Needed: the head of a lift mast, which guides the upper end of the ball screw and stops the lift. Datum: the screw's axis and the mast's top face.

- The mast is an aluminium channel, 42 wide outside and 34 inside. It steps in to 29 wide 18 mm behind the axis, and its outer back lies 35 behind. Its legs end 1 mm behind the axis; ahead of them sheet covers 1 mm thick shut it in, but for a slot 20 wide in front, between lips that lie 19 to 20 ahead of the axis. The mast has two M4 threads 30 behind the axis, 16.5 to each side.
- The screw ends in a 6 mm journal, from 4.5 below the datum to 4 above it. It runs in a 6 x 15 x 5 bearing and must be free to grow lengthwise.
- The screw must be true to the channel.
- A rubber ring, 26 across, is glued underneath, facing down, 11 mm below the datum. The lift's nut can hit it with 280 N.
- A dust strip 26 wide comes up the front, 20.8 ahead of the axis, and is clamped here.
- Ten a year.

The channel is the true reference, so the block plugs into it. A spigot 11 mm deep fills the 34 mm width with 0.03 of play a side, and a 0.8 mm chamfer leads it in. Fore and aft the screw holes leave 0.25 each way, so the block is pushed back until the spigot meets the channel's step, and only then tightened. Above it, a plate 8 mm thick rests on the mast. Both are milled from one piece of 6061.

The bearing is bonded in a 15.03 mm bore, open from below. The journal slides in it: over some 1.2 m and 40 °C the steel screw grows about 0.55 mm and the aluminium mast 1.1, so the warm journal draws back by 0.55. The bore runs on 2 mm past the screw's end, under a closed roof that keeps drips out.

The stop sets the screws. They sit 5 mm from the rear edge, and the push comes 35 mm from it: 280 x 35 / 5 = 1,960 N, or 980 on each M4.

Two M3 threads in the front of the plate, 32 mm apart, clamp the strip.

CAD program (CadQuery, mm):

```python
"""Top block. z runs up the screw's axis from the mast's lower end, so the mast's top face is z = 1191; the dust strip's side is -x."""

import cadquery as cq

PITCH = {2: 0.4, 2.5: 0.45, 3: 0.5, 4: 0.7, 5: 0.8, 6: 1, 8: 1.25}
CLEAR = {2.5: 2.9, 3: 3.4, 4: 4.5, 5: 5.5, 6: 6.6, 8: 9}
BEARINGS = {"6805": (25, 37, 7), "6803": (17, 26, 5), "6802": (15, 24, 5), "6901": (12, 24, 6), "6900": (10, 22, 6), "696": (6, 15, 5), "708": (8, 22, 7)}
BONDED, LEAD_IN = 0.03, 0.5  # play of a fit that is set in retaining compound; the chamfer at the mouth of a seat and the end of a pilot
STROKE = 1000
BELOW = 4
LIP_X = -20
MAST_BACK = 35
MAST_HALF = 21
MAST_LEN = 1191
MAST_IN = 17
CHANNEL_STEP = 18
MAST_END_HOLES = [(30, -16.5), (30, 16.5)]
RETAINER_H = 16
SPIGOT_PLAY = 0.03
SPIGOT_NOSE = 8
SPIGOT_LEAD_IN = 0.8
BUFFER_T = 5
SLIDER_Z = RETAINER_H + BUFFER_T + BELOW
SLIDER_L = 120
NUT_L = 34
TOP_BOSS = SLIDER_Z + SLIDER_L + NUT_L + STROKE - BELOW + BUFFER_T
TOP_PLATE = 8
TOP_BEARING = TOP_BOSS + 8
TAPE_T = 0.8
STRIP_SEAT = LIP_X - TAPE_T
STRIP_CLAMP_SCREW_Y = 16
STRIP_CLAMP_Z = MAST_LEN + TOP_PLATE / 2


def tapped(body, plane, points, size, deep):
    """Blind threads: the core runs three pitches further."""
    holes = cq.Workplane(plane).pushPoints(points)
    thread = holes.circle(size / 2).extrude(deep)
    core = holes.circle((size - PITCH[size]) / 2).extrude(deep + 3 * PITCH[size])
    return body.cut(thread).cut(core)


STRIP_CLAMP_SCREWS = [(s * STRIP_CLAMP_SCREW_Y, 0) for s in (-1, 1)]


def spigot(z, height):
    """It fills the mast's channel, and so sets the ball screw's bearing true to it. Its nose carries the dust strip."""
    half, back = MAST_IN - SPIGOT_PLAY, CHANNEL_STEP - SPIGOT_PLAY
    side = [(back, half), (STRIP_SEAT + half - SPIGOT_NOSE, half), (STRIP_SEAT, SPIGOT_NOSE)]
    return (
        cq.Workplane("XY", origin=(0, 0, z))
        .polyline(side + [(x, -y) for x, y in side[::-1]])
        .close()
        .extrude(height)
        .faces("<Z")
        .edges()
        .chamfer(SPIGOT_LEAD_IN)
    )


bore, outside, width = BEARINGS["696"]
seat = TOP_BEARING + width - TOP_BOSS
block = (
    cq.Workplane("XY", origin=(STRIP_SEAT, 0, MAST_LEN))
    .box(MAST_BACK - STRIP_SEAT, 2 * MAST_HALF, TOP_PLATE, centered=(False, True, False))
    .union(spigot(TOP_BOSS, MAST_LEN - TOP_BOSS))
    .faces("<Z")
    .workplane(origin=(0, 0, TOP_BOSS))
    .cboreHole(12.5, outside + BONDED, seat, seat + 4)
    .faces("<Z")
    .edges("%CIRCLE")
    .chamfer(LEAD_IN)
    .faces(">Z")
    .workplane(origin=(0, 0, MAST_LEN + TOP_PLATE))
    .pushPoints(MAST_END_HOLES)
    .hole(CLEAR[4], TOP_PLATE)
)
strip_face = cq.Plane.named("YZ", origin=(STRIP_SEAT, 0, STRIP_CLAMP_Z))
block = tapped(block, strip_face, STRIP_CLAMP_SCREWS, 3, 7)

result = block
```
